- Steadies the rim of a molybdenum grid, feeds it up to 1,200 V, and closes a quartz plasma chamber.
- Datum: beam axis; height 0 at the rear face. The grid's rim lies on the front face.
- Grid: 210 mm across, rim flat from radius 85, hole field within radius 71. Twelve 5 mm balls at radius 96, at 7.5° + 30° steps, stand 0.5 mm proud of the rim into this part. They move with the molybdenum.
- Chamber rim: radius 75 to 78, pressed on the rear face with 13 N.
- Six ceramic stems, 8 mm across, at radius 92, at 52.5° + 60° steps. Their 12 mm heads press on the rear with 160 N each. They follow a plate up to 350 K cooler, and have 0.15 mm of play.
- An M3 contact post screws in from behind at radius 94, 202.5°. Another, 6.4 mm over corners and at -500 V, passes at 262.5°.
- Earthed ring outside: radius 109.
- Up to 500 °C. 120 a year.

Everything touching this ring grows differently, so it must slide without letting the grid wander. It is turned from a 304L blank, 6 mm thick, 150 mm inside and 210 mm outside. The bore matches the chamber's and clears the hole field by 4 mm; the outside passes the earthed ring with 4 mm to spare.

Against the molybdenum the steel grows 96 × 12×10⁻⁶ × 480 ≈ 0.55 mm. Twelve radial tracks, 3.2 mm wide and 1 mm deep, centre the ring on the balls' crowns and give 0.85 mm of travel. They are deeper than the crowns, so they carry no load.

Against the cooler plate it grows 92 × 17.5×10⁻⁶ × 350 ≈ 0.56 mm. Holes of 9.5 mm round the 8 mm stems give 0.75 mm, and the stems' play makes it 0.9 mm.

One M3 thread takes the contact post. A 12 mm hole leaves 2.8 mm round the other.

CAD program (build123d, mm):

```python
"""Screen support."""

from build123d import *

UP = (Align.CENTER, Align.CENTER, Align.MIN)


def spaced(count, first):
    return [first + 360 * i / count for i in range(count)]


BOLT_R = 92
STACK_ANGLES = spaced(6, 52.5)
GRID_R = 105
BALL_R = 96
BALL_ANGLES = spaced(12, 7.5)
TRACK_L, TRACK_W, TRACK_H = 1.5, 3.2, 1  # unloaded tracks centre the balls' crowns while hot steel outgrows molybdenum by 0.6
SUPPORT_T = 6
SCREEN_BORE_R = 75
SCREEN_STEM_HOLE = 9.5  # the hot screen support slides outward on the bushes, and its ball tracks centre it
POST_R = 94
ACCEL_POST = 262.5
SCREEN_POST = 202.5
POST_ROOM = 12
POST_SCREW = 3


def polar(r, angle, z=0):
    return Rot(0, 0, angle) * Pos(r, 0, z)


def circle_of(r, angles, z=0):
    return [polar(r, a, z) for a in angles]


def make_tube(outside, bore, length):
    with BuildPart() as p:
        Cylinder(outside / 2, length, align=UP)
        Hole(bore / 2)
    return p.part


def support(bore_r, track_z, post_angle, stem_hole):
    with BuildPart() as p:
        add(make_tube(2 * GRID_R, 2 * bore_r, SUPPORT_T))
        with BuildSketch(Plane.XY.offset(track_z)):
            with Locations(circle_of(BALL_R, BALL_ANGLES)):
                SlotCenterToCenter(TRACK_L, TRACK_W)
        extrude(amount=TRACK_H, mode=Mode.SUBTRACT)
        with Locations(circle_of(BOLT_R, STACK_ANGLES)):
            Hole(stem_hole / 2)
        with Locations(polar(POST_R, post_angle)):
            Hole(POST_SCREW / 2)
    return p.part


with BuildPart() as p:
    add(support(SCREEN_BORE_R, SUPPORT_T - TRACK_H, SCREEN_POST, SCREEN_STEM_HOLE))
    with Locations(polar(POST_R, ACCEL_POST)):
        Hole(POST_ROOM / 2)

result = p.part
```
